Each of a mower's three blades swings freely on this part, under a spinning plastic disc. The blade is 0.6 mm thick with a 6.3 mm hole. Above it, flush with the disc, sits a brass insert with an M4 thread 8.1 mm long. The blade needs about 0.5 mm of play along the axis. It pulls sideways with up to 25 N, and a stone may multiply that by ten. A plate runs 6 mm below the blade's underside, and its 13 mm window is the owner's only way in with a tool. Grass keeps everything wet. At 20,000 mowers a year, 60,000 are needed.

A plain screw would clamp the blade, so this one has a shoulder. It is 6 mm across and 1.1 mm long: the blade's 0.6 mm and 0.5 mm of play. The shoulder tightens against the insert and leaves the blade free.

The head is 9 mm across, so it overlaps the blade's hole by 1.35 mm all round and still passes the 13 mm window. At 2.4 mm high it clears the plate by 3.6 mm. A 2.5 mm hexagon socket takes a common key.

Under the shoulder a relief, 3.1 mm across, lets the shoulder seat fully. It is the weakest section: 250 N acts up to 1.8 mm from its far end and bends it with 450 / 2.9 mm³ = 155 MPa, besides the tightening. Steel hardened to class 8.8 leaves ample room. At 60,000 a year the screw is headed from wire, its thread rolled, then zinc-plated. Last, the thread gets a locking patch, which isn't drawn: without it the swinging blade could work the screw loose, and a lost screw throws its blade.

CAD program (CadQuery, mm):

```python
"""Blade screw. M4 shoulder screw; the head bears on z = 0 and the shank points to -z."""

import math

import cadquery as cq

BLADE = (35, 18, 0.6)
BLADE_PLAY = 0.5

BLADE_SCREW = dict(head=9, high=2.4, shoulder=6, grip=BLADE[2] + BLADE_PLAY, thread=7, neck=3.1, relief=1, socket=2.5, deep=1.8)

s = BLADE_SCREW
socket = (
    cq.Workplane("XY", origin=(0, 0, s["high"]))
    .polygon(6, s["socket"] / math.cos(math.pi / 6))
    .extrude(-s["deep"])
)
screw = (
    cq.Workplane("XY")
    .circle(s["head"] / 2)
    .extrude(s["high"])
    .faces(">Z")
    .edges()
    .chamfer(1)
    .faces("<Z")
    .workplane()
    .circle(s["shoulder"] / 2)
    .extrude(s["grip"])
    .faces("<Z")
    .workplane()
    .circle(s["neck"] / 2)
    .extrude(s["relief"])
    .faces("<Z")
    .workplane()
    .circle(2)
    .extrude(s["thread"] - s["relief"])
    .cut(socket)
)

result = screw
```
